A crane's jib telescopes, and the mouth of its third tube needs holding in shape. The tube is 130 mm wide and 210 mm high outside, folded from 4 mm steel with 8 mm outside corner radii, and welded along the middle of each side. The last tube slides out of it on two pads in the lower corners. They are 100 mm long and begin 5 mm behind the mouth, and each presses down with up to 26 kN. Nothing may reach into the tube's opening. The jib is stowed outdoors; 30 a year.

The pads push the lower flange down and try to open the side seams right at the tube's end. A closed ring round the outside ties floor, sides and roof together there and leaves the opening free.

I cut it from 10 mm S355, 158 × 238 mm outside, so that a rim 14 mm wide stands on edge round the tube. Set flush with the mouth, it lies over the front end of the pads, where the tube is weakest because its wall ends.

The window is 130.3 × 210.3 mm, with the same 8 mm corner radii as the tube. The beads of the two side seams stand out further than the 0.15 mm left on each side, so they must be ground flush for 15 mm behind the mouth first. Then the ring can be pushed on by hand and welded without packing. Where a folded tube comes out over size, the window is ground to suit it. The outer corners are rounded to 16 mm. It is one flat laser-cut piece and is painted with the jib.

CAD program (build123d, mm):

```python
"""Jib collar 3. x runs from the tube's mouth back along the tube, whose middle lies at y = 0, z = -115."""

import math
from build123d import *

WELD_PLAY = 0.3
JIB_Z = -115
JIB_SECTION = (170, 250)
JIB_T = 4
JIB_STEP = 10
ADD = Mode.ADD
CUT = Mode.SUBTRACT
X, Y, Z = Vector(1, 0, 0), Vector(0, 1, 0), Vector(0, 0, 1)


def about(half, middle=0):
    return middle - half, middle + half


def rectangle(u, v, r=0):
    return [(u[0], v[0], r), (u[1], v[0], r), (u[1], v[1], r), (u[0], v[1], r)]


def rounded_path(corners, radii, closed):
    """Lines through the corners, with an arc of the given radius in each."""
    runs = []
    for k, (p, r) in enumerate(zip(corners, radii)):
        if not r:
            runs.append([p])
            continue
        a, b = (corners[k - 1] - p).normalized(), (corners[(k + 1) % len(corners)] - p).normalized()
        half = math.radians(a.get_angle(b)) / 2
        runs.append([p + a * (r / math.tan(half)), p + (a + b).normalized() * (r / math.sin(half) - r), p + b * (r / math.tan(half))])
    edges = []
    for run, following in zip(runs, runs[1:] + runs[:closed]):
        edges += [Edge.make_three_point_arc(*run)] if len(run) == 3 else []
        edges += [Edge.make_line(run[-1], following[0])] if (run[-1] - following[0]).length > 1e-4 else []
    return Wire(edges)


def outline(points):
    """A face through points (u, v) or (u, v, corner radius)."""
    turn = sum(a[0] * b[1] - a[1] * b[0] for a, b in zip(points, [*points[1:], points[0]]))
    points = points if turn > 0 else points[::-1]
    return Face(rounded_path([Vector(p[0], p[1]) for p in points], [p[2] if len(p) > 2 else 0 for p in points], True))


def disc(d, centre=(0, 0)):
    return Face(Wire.make_circle(d / 2, Plane((*centre, 0))))


def slab(axis, span, shape, mode=ADD):
    """Extrudes an outline, or a face, over span along the axis."""
    across, way = {"X": (Plane.YZ.offset(min(span)), X), "Y": (Plane.XZ.offset(-min(span)), Y), "Z": (Plane.XY.offset(min(span)), Z)}[axis]
    extrude(across * (outline(shape) if isinstance(shape, list) else shape), abs(span[1] - span[0]), dir=way, mode=mode)


def rounds(axis, span, d, centres=((0, 0),), mode=ADD):
    slab(axis, span, Sketch([disc(d, c) for c in centres]), mode)


def holes(axis, span, d, centres=((0, 0),)):
    rounds(axis, span, d, centres, CUT)


def plate(axis, span, shape, drilled=(), windows=()):
    """A cut or folded plate with round holes (d, centres) and windows."""
    with BuildPart() as part:
        slab(axis, span, shape)
        for d, centres in drilled:
            holes(axis, span, d, centres)
        for window in windows:
            slab(axis, span, window, CUT)
    return part.part


def jib_size(k):
    return JIB_SECTION[0] - 2 * k * JIB_STEP, JIB_SECTION[1] - 2 * k * JIB_STEP


k = 2

w, h = jib_size(k)

result = plate("X", (0, 10), rectangle(about(w / 2 + 14), about(h / 2 + 14, JIB_Z), 16), windows=[rectangle(about((w + WELD_PLAY) / 2), about((h + WELD_PLAY) / 2, JIB_Z), 2 * JIB_T)])
```
